An emergency stop button and a reset button share a recess in the side of a driverless vehicle, so that passing goods do not catch them. From the recess's centre, the 2 mm wall has a hole of 124 mm and M3 threads 67.5 mm to the left and right; both buttons have 22 mm barrels and 26 mm nuts behind, the stop head is 40 mm across and stands 25 mm above its mounting face, the reset head is 28 mm across, and no head may stand more than 8 mm out from the wall. The stop button gets hard slaps of the palm and must be seen at once, indoors; 800 recesses are needed a year.

A round dish can be spun over one simple former, which suits 800 a year better than a drawing tool. I take 1.5 mm DC01, drill it in a jig, tumble it and coat it yellow, the background colour for a stop button.

The dish is 20 mm deep outside, so its floor lies 18.5 mm behind the wall's face and the stop head stands 25 − 18.5 = 6.5 mm out. The buttons sit 22 mm to one side of the centre and 32 to the other. That leaves 54 − 20 − 14 = 20 mm between the heads, so a slap on one need not touch the other.

The side flares from 104 to 118 mm across, which frees the dish from its former. The rim, 146 mm across, covers the wall's hole by 11 mm all round and takes two M3 screws.

The model, in build123d:

```python
"""Stop cup."""

from functools import cache
from math import cos, radians, sin
from build123d import *

THIN = 1.5
BUTTON_HOLE = 22.3
CUP_R = 73
CUP_DEPTH = 20
CUP_FLOOR_R = 52
CUP_MOUTH_R = 59
CUP_BEND = 3
CUP_SCREW_R = 67.5
STOP_BUTTON_AT, RESET_BUTTON_AT = -22, 32
CLEAR = {3: 3.4, 4: 4.5, 5: 5.5, 6: 6.6, 8: 9, 10: 11, 12: 13.5}
Z = Vector(0, 0, 1)


def level(z):
    """x and y at height z; it faces up."""
    return Plane.XY.offset(z)


def polar(r, angle):
    return r * cos(radians(angle)), r * sin(radians(angle))


def circle_of(d, count, first=0):
    return [polar(d / 2, first + 360 * k / count) for k in range(count)]


def outline(plane, corners):
    """A closed outline; a corner's third number is its radius."""
    with BuildSketch(plane) as s:
        Polygon(*[c[:2] for c in corners], align=None)
        for c in corners:
            if len(c) > 2:
                fillet(s.vertices().sort_by_distance((c[0], c[1], 0))[0], c[2])
    return s.sketch


def discs(plane, d, spots=((0, 0),)):
    with BuildSketch(plane) as s:
        with Locations(*spots):
            Circle(d / 2)
    return s.sketch


def bent_corners(path, t, r):
    """Both faces of a sheet of thickness t that lies to the left of the path, bent with inside radius r."""
    points = [Vector(*p) for p in path]
    lefts = [Z.cross(b - a).normalized() for a, b in zip(points, points[1:])]
    near, far = [], []
    for k, p in enumerate(points):
        a, b = lefts[max(k - 1, 0)], lefts[min(k, len(lefts) - 1)]
        q, turn = p + (a + b) * (t / (1 + a.dot(b))), a.cross(b).Z
        radii = ((), ()) if abs(turn) < 1e-9 else ((r + t,), (r,)) if turn > 0 else ((r,), (r + t,))
        near.append((p.X, p.Y, *radii[0]))
        far.append((q.X, q.Y, *radii[1]))
    return near + far[::-1]


def bent(plane, path, t, r=None):
    return outline(plane, bent_corners(path, t, r or t))


def cut(sketch, depth):
    """Takes the sketch out of the piece, from its plane inward."""
    extrude(sketch, -depth, mode=Mode.SUBTRACT)


def drill(plane, d, spots, depth):
    cut(discs(plane, d, spots), depth)


CUP_PATH = [(0, -CUP_DEPTH), (CUP_FLOOR_R, -CUP_DEPTH), (CUP_MOUTH_R, 0), (CUP_R, 0)]
CUP_BUTTONS = [(0, STOP_BUTTON_AT), (0, RESET_BUTTON_AT)]
CUP_SCREWS = circle_of(2 * CUP_SCREW_R, 2)


@cache
def make_stop_cup():
    with BuildPart() as p:
        revolve(bent(Plane.XZ, CUP_PATH, THIN, CUP_BEND), Axis.Z)
        drill(level(THIN - CUP_DEPTH), BUTTON_HOLE, CUP_BUTTONS, THIN)
        drill(level(THIN), CLEAR[3], CUP_SCREWS, THIN)
    return p.part


result = make_stop_cup()
```
